A pump's motor needs a support that stands on two rubber isolators and can be locked to the tray for transport. Heights are from the floor, lengths forward from the inside of the tray's rear wall, widths from the centre line: the motor's foot is a flat face at 90 mm with M6 threads at ±30, 30.5 forward; the isolators end at 32 mm, with 10 mm long M6 studs at ±60, 30.5 forward; a capacitor, 45 × 94 mm with an M8 stud, lies lengthwise at 40 mm on the centre line; and two M8 lock screws at ±87, height 40, have 6.5 mm heads that rest 2 mm off the wall and back out 7 mm into it, with 17.8 mm between head and stop pin. Each isolator carries less than a quarter of 33.4 kg, a 3 g jolt may put 980 N on one lock screw, the tray's sides stand at ±107.5 mm, and 3,000 are needed a year.

Everything here hangs on one upright plate, so I cut and bend the cradle from a single 4 mm sheet of S355 and zinc plate it after the weld nuts are on.

The web's rear face stands 8.5 mm from the tray's wall: 6.5 for the screw heads and 2 of gap. From it a top flange, 84 mm wide, reaches forward under the motor's foot, and two 26 mm tabs reach over the isolators. The capacitor fits between them on the same web.

The thickness suits both screw joints. With a 6.8 mm M8 weld nut it makes 10.8 mm, which leaves the lock screw its 7 mm of travel. With a 5.2 mm M6 nut it uses 9.2 of the isolator stud's 10 mm.

Each tab carries at most 82 N, 20 mm from the web's middle: 1,640 N·mm / 69 mm³ = 24 MPa. Notches 4 mm wide beside the tabs free their bends. The 980 N jolt acts 12 mm from the web's middle, or about 12 N·m, and is to be tested.

The model, in CadQuery:

```python
"""Motor cradle: x from the centre line, y up from the floor, z forward from the web's rear face, which stands 8.5 mm forward of the tray's rear wall."""

import math

import cadquery as cq

AXIS_Z, JOINT_Y = 170, 300
MOTOR_FOOT = 80
WALL = 3.5
REAR_SKIRT = 310
FRONT_SKIRT = 26
TRAY_Z = 10
TRAY_T = 3
BRACKET_T = 3
CRADLE_T = 4
TRAY_Y = (JOINT_Y - REAR_SKIRT + WALL + BRACKET_T, JOINT_Y + FRONT_SKIRT - WALL - BRACKET_T)
MOUNT_X, MOUNT_Y, MOUNT_H = 60, (30, 285), 19  # isolators, 1 lower under the weight
MOUNT_TOP = TRAY_Z + TRAY_T + MOUNT_H
LOCK_X = 87
LOCK_Z = 40
LOCK_HEAD = 6.5
LOCK_GAP = 2
CRADLE_Y = TRAY_Y[0] + TRAY_T + LOCK_GAP + LOCK_HEAD
FOOT_SCREW_X = 30


def wall(width, high, t, holes, r=4):
    """A wall with its bend, the outside on y = 0, pierced by 7 mm holes at (x, z)."""
    s = math.sqrt(0.5)
    return (
        cq.Workplane("YZ")
        .moveTo(-2 * t, 0)
        .threePointArc((-2 * t + 2 * t * s, 2 * t - 2 * t * s), (0, 2 * t))
        .lineTo(0, high)
        .lineTo(-t, high)
        .lineTo(-t, 2 * t)
        .threePointArc((-2 * t + t * s, 2 * t - t * s), (-2 * t, t))
        .close()
        .extrude(width / 2, both=True)
        .edges("|Y and >Z")
        .fillet(r)
        .cut(cq.Workplane("XZ").pushPoints(holes).circle(7 / 2).extrude(2 * t))
    )


def cradle_sheet():
    t, top, reach = CRADLE_T, AXIS_Z - MOTOR_FOOT, MOUNT_Y[0] - CRADLE_Y
    root, low = MOUNT_TOP + 2 * t, LOCK_Z - 11
    sheet = (
        cq.Workplane("XY")
        .polyline([(0, low), (LOCK_X + 11, low), (LOCK_X + 11, 52), (42, 72), (42, top - 2 * t), (0, top - 2 * t)])
        .mirrorY()
        .extrude(t)
    )
    gaps = cq.Workplane("XY").pushPoints([(x, root / 2) for x in (-MOUNT_X, MOUNT_X)]).rect(34, root).extrude(t)
    locks = cq.Workplane("XY").pushPoints([(x, LOCK_Z) for x in (-LOCK_X, 0, LOCK_X)]).circle(8.5 / 2).extrude(t)
    sheet = sheet.cut(gaps).cut(locks)

    foot = wall(84, reach + 12, t, [(-FOOT_SCREW_X, reach), (FOOT_SCREW_X, reach)])
    sheet = sheet.union(foot.translate((0, top, 0)))

    mount = wall(26, reach + 12, t, [(0, reach)]).rotate((0, 0, 0), (0, 0, 1), 180)
    for x in (-MOUNT_X, MOUNT_X):
        sheet = sheet.union(mount.translate((x, MOUNT_TOP, 0)))
    return sheet


result = cradle_sheet()
```
